An outdoor control box closes along a flat seam and must keep out dust and water jets (IP65) from -10 to 40 °C; this part seals that seam. Taking the centre of the seam plane as datum, the box outline has corners at (±33.5, ±112) rounded 20 mm and (±53, ±74) rounded 60 mm, and the seal's centre line runs 1.9 mm inside it. The rear shell has a groove there, 1.8 wide and 2.7 deep; the front shell's tongue, 1.3 wide, enters it by 1.1 mm when the rims meet. The box may be opened for service and closed again. 30,000 a year.

With the rims together, 2.7 - 1.1 = 1.6 mm of groove depth is left. I want about a fifth of squeeze, enough to follow small errors in the rims without forcing the shells apart, so the section is 2 mm high: 0.4/2 = 20%.

Rubber keeps its volume, so the width has to leave room. At 1.2 mm the area is 2.4 mm², which spreads to 1.5 mm when pressed to 1.6. The groove is 1.8 wide, so it never fills and the rims can close. The 0.3 mm free on each side also lets the ring drop in by hand.

Silicone stays elastic over the whole temperature range and recovers after opening. The ring is compression moulded in its final outline, so it has no joint to leak and lies in the corners without being stretched. The mould parts at mid-height, which puts the flash on the sides, away from the two faces that seal.

The part in OpenSCAD (millimetres):

```openscad
// Gasket. x and y start at the box's centre; z is 0 at the ring's underside, on the groove's floor, 2.7 below the seam plane.

$fn = 192;

BOX_END = 112;
RIM = 3.8;
OUTLINE = [[33.5, BOX_END, 20], [53, 74, 60], [53, -74, 60], [33.5, -BOX_END, 20]];  // x, y, corner radius
GASKET_W = 1.2;
GASKET_H = 2;

function xy(c) = [c[0], c[1]];
function unit(v) = v / norm(v);

// The arc that rounds corner c of a convex, counterclockwise outline.
function arc(before, c, after, inset) =
    let (
        a = unit(xy(c) - xy(before)),
        b = unit(xy(after) - xy(c)),
        r = c[2],
        centre = xy(c) + r * [-a[1] - b[1], a[0] + b[0]] / (1 + a * b),
        start = atan2(-a[0], a[1]),
        turn = atan2(a[0] * b[1] - a[1] * b[0], a * b),
        steps = ceil($fn * turn / 360)
    )
    [for (i = [0:steps])
        let (t = start + turn * i / steps)
        centre + (r - inset) * [cos(t), sin(t)]];

// A symmetric outline of the box.
module plan(half, inset = 0) {
    corners = concat(
        [for (i = [len(half) - 1:-1:0]) half[i]],
        [for (c = half) [-c[0], c[1], c[2]]]
    );
    n = len(corners);
    polygon([for (k = [0:n - 1])
        each arc(corners[(k + n - 1) % n], corners[k], corners[(k + 1) % n], inset)]);
}

// A band that follows the middle of the shells' rim.
module seam_band(width, z0, z1) {
    translate([0, 0, z0])
        linear_extrude(height = z1 - z0)
            difference() {
                plan(OUTLINE, (RIM - width) / 2);
                plan(OUTLINE, (RIM + width) / 2);
            }
}

seam_band(GASKET_W, 0, GASKET_H);
```
